Each track motor of a pool robot is pushed into a sealed plastic box from outside, through a round neck. This part holds the motor there and keeps it from turning.

- Neck: 46 mm bore, ending on a ledge round a 37 mm hole.
- Two keys, 4 mm wide and 1.1 mm high, stand on the ledge opposite each other, from 20 mm radius outward.
- Motor: 36 mm across, with a 22 mm boss and four M3 threads on a 28 mm circle, at 45° to the keys.
- A seal carrier presses on the rim from outside, and centres the boss itself.
- Torque: 0.9 N m rated, 1.3 N m peak.
- Dry, behind the shaft seal. 60,000 a year.

The motor has to pass the 37 mm hole, so something wider must catch it on the ledge. A flat disc of 45.7 mm does, with 0.3 mm of play in the neck. Galvanised steel is enough in a dry space, and unlike plastic it doesn't creep under the M3 screws. It is 1.2 mm thick, just above the keys' 1.1 mm, so the carrier clamps the disc and not the keys.

Two notches 4.3 mm wide take the keys. At peak torque each key carries about 30 N, or some 10 MPa on its flank, which the plastic bears. The middle hole is 22.1 mm, a loose fit, because the carrier does the centring. The four screw holes are 3.2 mm.

At 60,000 a year a progressive die punches the holes and blanks the disc, and tumbling takes off the burrs.

CAD program (FreeCAD, mm):

```python
"""Motor plate."""

import math

import FreeCAD as App
import Part
from FreeCAD import Vector

SMALL_CLEAR = 3.2
NECK_BORE = 46
MOTOR_BOSS = 22
MOTOR_PCD = 28
PLATE_T = 1.2
PLATE_KEY = 4

plate = Part.makeCylinder(NECK_BORE / 2 - 0.15, PLATE_T)
cutters = [Part.makeCylinder(MOTOR_BOSS / 2 + 0.05, PLATE_T)]

for angle in (45, 135, 225, 315):
    a = math.radians(angle)
    pos = Vector(MOTOR_PCD / 2 * math.cos(a), MOTOR_PCD / 2 * math.sin(a), 0)
    cutters.append(Part.makeCylinder(SMALL_CLEAR / 2, PLATE_T, pos))

key_l = 6.6
key_w = PLATE_KEY + 0.3
for x in (NECK_BORE / 2, -NECK_BORE / 2):
    key = Part.makeBox(key_l, key_w, PLATE_T, Vector(x - key_l / 2, -key_w / 2, 0))
    upright = [e for e in key.Edges if e.BoundBox.ZLength > PLATE_T / 2]
    cutters.append(key.makeFillet(0.6, upright))

result = plate.cut(cutters)
Part.show(result)
```
